Two distance sensors look out through windows at the front of a robot, one above the other, and need a mount on the deck.

Zero is the deck's top face, the sensors' centre line, and their rear faces, which are flush. Right and left are as seen from the robot's front. The sensors' axes are 23 and 71 mm up. Each body is 22 mm square and 46 mm long; the front 14 mm is wider, up to 56 mm. Under each body is a lug 7.8 mm wide with cross holes for 4.8 mm kit pins, 15 mm below the axis, 4 and 20 mm ahead of the rear face.

The deck is 6 mm plywood with 4 mm holes 22 mm to the right, 1.5 and 23.5 mm ahead of the rear faces. They pass 3.5 x 16 mm thread-forming screws from below. An opening for leads starts 32 mm to the right. Each sensor weighs up to 24 g; plugging in a lead is the hardest load. Just one is wanted.

The mount must reach under two bodies from one side, which gives a branched shape. For one piece, PA12 printed in powder makes it in one, and only the pin holes are reamed.

A wall 4 mm thick rises beside the lower sensor, 0.5 mm clear of its body. It is 30 mm long and ends 4 mm behind the wide front. Two arms reach from it to the lugs' right faces. Each arm's top is 11.3 mm below its sensor's axis, so it passes 0.3 mm under the 22 mm body.

Each arm has two 4.8 mm holes, 8.5 mm deep, with a 6.4 mm counterbore for the pin's collar. The sensors push on from the left, and two pins stop each from turning.

A foot 14 mm high reaches out to 27 mm, clear of the opening. It takes two screws from below in 2.8 mm pilots.

CAD program (OpenSCAD, mm):

```openscad
// Sensor post.
//
// The part's z = 0 is the deck's top face, and x runs to the right from the sensors' centre line.
// The sensors look along -y, and their rear faces lie at y = -148.5, not at zero.
// SONAR_Z, RECEIVER_Z and DECK_Z are heights above the floor.

$fn = 96;

PITCH = 8;
KIT_HOLE = 4.8;
KIT_BORE = 6.4;
KIT_BORE_DEPTH = 0.9;
KIT_THICK = 7.8;
PILOT = 2.8;
PILOT_DEPTH = 14;
SONAR_Z = 104;
RECEIVER_Z = 152;
SENSOR_W = 22;
HEAD_SENSOR_L = 46;
LUG_DROP = 15;  // below the axis
LUG_PINS = [4, 20];  // from the rear face
FRONT_SENSOR_Y = -194.5;
DECK_Z = 75;
DECK_T = 6;
DECK_TOP = DECK_Z + DECK_T;
SENSOR_POST_SCREWS = [[22, -172], [22, -150]];
eps = 0.01;

rear = FRONT_SENSOR_Y + HEAD_SENSOR_L;
side = SENSOR_W / 2 + 0.5;
levels = [for (z = [SONAR_Z, RECEIVER_Z]) z - LUG_DROP - DECK_TOP];

// A box between the given pairs of coordinates.
module block(x, y, z) {
    translate([x[0], y[0], z[0]])
        cube([x[1] - x[0], y[1] - y[0], z[1] - z[0]]);
}

// A stepped blind hole for a kit pin, running along +x from the origin.
module pin_hole() {
    rotate([0, 90, 0])
        translate([0, 0, -eps]) {
            cylinder(d = KIT_HOLE, h = PITCH + 0.5 + eps);
            cylinder(d = KIT_BORE, h = KIT_BORE_DEPTH + eps);
        }
}

difference() {
    union() {
        block([side, side + 4], [rear - 28, rear + 2], [0, RECEIVER_Z - LUG_DROP - DECK_TOP + 3.7]);
        block([side, 27], [rear - 28, rear + 4], [0, PILOT_DEPTH]);
        for (level = levels)
            block([KIT_THICK / 2, side + 4], [rear - 25, rear + 2], [level - 5, level + 3.7]);
    }
    for (level = levels, k = LUG_PINS)
        translate([KIT_THICK / 2, rear - k, level])
            pin_hole();
    for (p = SENSOR_POST_SCREWS)
        translate([p[0], p[1], -eps])
            cylinder(d = PILOT, h = PILOT_DEPTH + 2 * eps);
}
```
